This frame surrounds the service recess in an outdoor robot's tail. Datum: centre of the recess on the tail's outer skin, x across, y up, z outward.

- The skin is 2 mm painted aluminium with a hole of 279 × 85 mm, corners 9 mm.
- A socket panel, 278 × 84 mm, closes the recess at z −14, with screws at (±135.5, ±25).
- A flap, 262.4 × 68.4 × 3 mm, closes flush at z 10.
- Its two hinges, 22 mm wide at x ±98, each need two 2.9 mm tapping screws at ±6 mm from their middle, y −55.
- The flap's lock is at (0, 18). Its cam turns through 90°, reaches 20 mm, lies between z −8.6 and −6.6, and must catch behind the frame.
- Lamps and sensors limit the part to y −65 and +51.

It must shed rain and bear sun. One per robot, 100 a year.

One part has to pass through the skin, frame the flap and hold the panel. At 100 a year a mould would not pay, so it is milled from ASA plate in two set-ups. ASA stands sunlight and takes thread-forming screws.

The outer frame is 300 × 96 × 10 mm and covers the skin's hole all round, with a land for adhesive. A collar of 278 × 84 mm goes 14 mm inward to the panel. Its end walls are 7 mm thick, so the panel's 2.3 mm screw holes sit in their middle.

The opening is 264 × 70 mm, 0.8 mm clear of the flap. Two pads, 26 mm wide, reach down to y −62 under the hinges. Their screw holes are 8.5 mm deep in 10 mm and stay blind.

A pocket in the upper wall, out to y 39 and up to z −6, lets the cam turn in behind the rim. It leaves 3 mm of wall outside.

The part in CadQuery (millimetres):

```python
"""Bezel."""

import cadquery as cq

BEZEL = (300, 96)
BEZEL_H = 10
OPENING = (264, 70)
COLLAR, COLLAR_H = (278, 84), 14
HINGE_X = 98
HINGE_AT = (-44, 14)
LOCK_AT = 18
PANEL_SCREWS = (271, 50)
SIDES = (1, -1)  # left, right


def rounded(x0, x1, y0, y1, radius, z0, z1):
    """A block with round upright corners."""
    return (
        cq.Workplane("XY", origin=((x0 + x1) / 2, (y0 + y1) / 2, z0))
        .box(x1 - x0, y1 - y0, z1 - z0, centered=(True, True, False))
        .edges("|Z")
        .fillet(radius)
    )


def panel(size, radius, z0, z1):
    """A centred block with round corners."""
    return rounded(-size[0] / 2, size[0] / 2, -size[1] / 2, size[1] / 2, radius, z0, z1)


HINGE_FIXED = [(s * HINGE_X + dx, HINGE_AT[0] - 11) for s in SIDES for dx in (-6, 6)]
CAM_NOTCH = (24, 39, 6)  # half width, reach, depth of its floor


def hinge_pad(s):
    return rounded(s * HINGE_X - 13, s * HINGE_X + 13, HINGE_AT[0] - 18, -OPENING[1] / 2 - 2, 4, 0, BEZEL_H)


def cam_notch():
    return rounded(-CAM_NOTCH[0], CAM_NOTCH[0], LOCK_AT, CAM_NOTCH[1], 4.5, -COLLAR_H, -CAM_NOTCH[2])


bezel = panel(BEZEL, 14, 0, BEZEL_H)
for side in SIDES:
    bezel = bezel.union(hinge_pad(side))

# the upright inner corners where the hinge pads meet the bezel
pad_corners = cq.selectors.BoxSelector(
    (-HINGE_X - 14, -BEZEL[1] / 2 - 0.1, 1),
    (HINGE_X + 14, -BEZEL[1] / 2 + 0.1, BEZEL_H - 1),
)
bezel = (
    bezel.edges(pad_corners)
    .fillet(3.5)
    .faces(">Z")
    .edges()
    .chamfer(2)
    .union(panel(COLLAR, 8.5, -COLLAR_H, 0))
    .cut(panel(OPENING, 5, -20, 20))
    .cut(cam_notch())  # the lock's cam turns in here
)

hinge_holes = (
    cq.Workplane("XY", origin=(0, 0, BEZEL_H))
    .pushPoints(HINGE_FIXED)
    .circle(2.3 / 2)
    .extrude(-8.5)
)
panel_holes = (
    cq.Workplane("XY", origin=(0, 0, -COLLAR_H))
    .rarray(*PANEL_SCREWS, 2, 2)
    .circle(2.3 / 2)
    .extrude(10)
)

result = bezel.cut(hinge_holes).cut(panel_holes)
```
